- Houses a quarter-turn ball valve under each station of a vacuum filtration manifold. 3,000 a year, three per unit.
- Datum: lower end, upright axis.
- Below: R1/4 taper stub, entering 7.3 to 8.7 mm.
- Top, at 43 mm: filter base with a 19 mm shoulder, a 10 mm long G1/4 shank and a 13 x 1.5 mm O-ring, squeezed to 1.2 mm.
- Centred at 20 mm: 11.5 mm ball between 11.75 mm seats, backs 12.6 mm apart. A G1/4 retainer holds them from above.
- Level with the ball: 6.95 mm stem, inserted from inside. Its 8.3 mm collar stops 6.7 mm from the axis; an O-ring seals beyond.
- Lever, 10.3 mm out: two opposite lugs, 3.8 mm long, 2.1 mm wide and 1.5 mm high, on an 11 mm circle. They must stop 45 degrees either side of upright, against 70 N at 23 mm.
- 50 N sideways, 184 mm up. Tightened to 15 N m or more.
- Filtrate, ethanol, 121 °C steam; passage 4 mm or more.

I turn the body from 20 mm hexagon bar in 304. The hexagon takes the spanner, and one flat carries the lever's stops. The top O-ring needs a 17 mm recess, so a 17 mm hexagon would have no rim left round it.

Everything inside goes in through the top port, so the body is one piece. The 11.8 mm chamber passes ball and seats, and ends on a 2.2 mm floor with a 6.4 mm bore. Both threads end in reliefs, and the top one lets the retainer reach its shoulder. The lower port is 11.5 mm deep, so the stub never bottoms.

The stem's 7 mm hole has an 8.5 mm recess for the collar and a small cone that leads the O-ring in from inside.

Two milled tracks, 2.5 mm wide and 1.6 mm deep, stop the lugs. Each end takes 70 N x 23 mm / 11 mm = 146 N.

At the stem hole the sideways push gives 50 N x 164 mm = 8.2 N m. Even on half the plain ring's 690 mm³ that is 24 MPa.

CAD program (OpenSCAD, mm):

```openscad
// Valve body.

$fn = 96;

EDGE = 0.5;  // the bevel leaves each end face this much smaller than the width across flats
BORE = 6.4;  // passage through base and valve
G14 = 13.16;
G14_CORE = 11.8;
G14_RELIEF_D = 13.4;
G14_RELIEF = 2.15;
PORT_DEPTH = 11.5;
PORT_GLAND = 1.2;
VALVE_AF = 20;
VALVE_L = 43;
VALVE_BEVEL = 30;
BALL_Z = 20;
MOUTH_D = 17;
SEAT_BACK = 6.3;
STEM_HOLE = 7;
COLLAR_ROOM = 8.5;
COLLAR_TOP = 6.7;
SEAL_LEAD_IN = 0.3;  // for the stem O-ring, which enters from inside
SWING = 90;
LUG_R = 5.5;
LUG_W = 2.1;
LUG_ARC = 18;
TRACK_W = 2.5;
TRACK_DEPTH = 1.6;
TRACK_ARC = SWING + LUG_ARC - (TRACK_W - LUG_W) / LUG_R * 180 / PI;

face_d = VALVE_AF - EDGE;
over_d = 1.2 * VALVE_AF;
drop = (over_d - face_d) / 2 * tan(VALVE_BEVEL);
eps = 0.01;

// A cylinder on the z axis.
module disc(d, z0, z1) {
    translate([0, 0, z0]) cylinder(d = d, h = z1 - z0);
}

// Revolves an outline of [diameter, z] corners, closed along the z axis.
module turned(corners) {
    rotate_extrude()
        polygon([
            [0, corners[0][1]],
            for (c = corners) [c[0] / 2, c[1]],
            [0, corners[len(corners) - 1][1]]
        ]);
}

// Points along an arc, without its last one.
function arc_points(r, from, to, centre = [0, 0], steps = 48) =
    [for (i = [0 : steps - 1])
        let (a = from + (to - from) * i / steps)
        centre + r * [cos(a), sin(a)]];

// Two opposite curved slots round the stem.
module stop_arcs(middle, arc, width) {
    a0 = middle - arc / 2;
    a1 = middle + arc / 2;
    for (angle = [0, 180])
        rotate(angle)
            polygon(concat(
                arc_points(LUG_R + width / 2, a0, a1),
                arc_points(width / 2, a1, a1 + 180, LUG_R * [cos(a1), sin(a1)]),
                arc_points(LUG_R - width / 2, a1, a0),
                arc_points(width / 2, a0 + 180, a0 + 360, LUG_R * [cos(a0), sin(a0)])
            ));
}

difference() {
    intersection() {
        linear_extrude(VALVE_L)
            circle(r = VALVE_AF / 2 / cos(30), $fn = 6);
        turned([[face_d, 0], [over_d, drop], [over_d, VALVE_L - drop], [face_d, VALVE_L]]);
    }

    disc(BORE, -eps, VALVE_L + eps);
    disc(G14, -eps, PORT_DEPTH);
    disc(G14_RELIEF_D, PORT_DEPTH - G14_RELIEF, PORT_DEPTH);
    disc(G14_CORE, BALL_Z - SEAT_BACK, VALVE_L + eps);
    disc(G14, BALL_Z + SEAT_BACK, VALVE_L + eps);
    disc(G14_RELIEF_D, BALL_Z + SEAT_BACK, BALL_Z + SEAT_BACK + G14_RELIEF);
    disc(MOUTH_D, VALVE_L - PORT_GLAND, VALVE_L + eps);

    // stem, out through the -y flat
    translate([0, 0, BALL_Z]) rotate([90, 0, 0]) {
        turned([
            [COLLAR_ROOM, 0],
            [COLLAR_ROOM, COLLAR_TOP],
            [STEM_HOLE + 2 * SEAL_LEAD_IN, COLLAR_TOP],
            [STEM_HOLE, COLLAR_TOP + SEAL_LEAD_IN],
            [STEM_HOLE, VALVE_AF]
        ]);
        translate([0, 0, VALVE_AF / 2 - TRACK_DEPTH])
            linear_extrude(TRACK_DEPTH + eps)
                stop_arcs(90, TRACK_ARC, TRACK_W);
    }
}
```
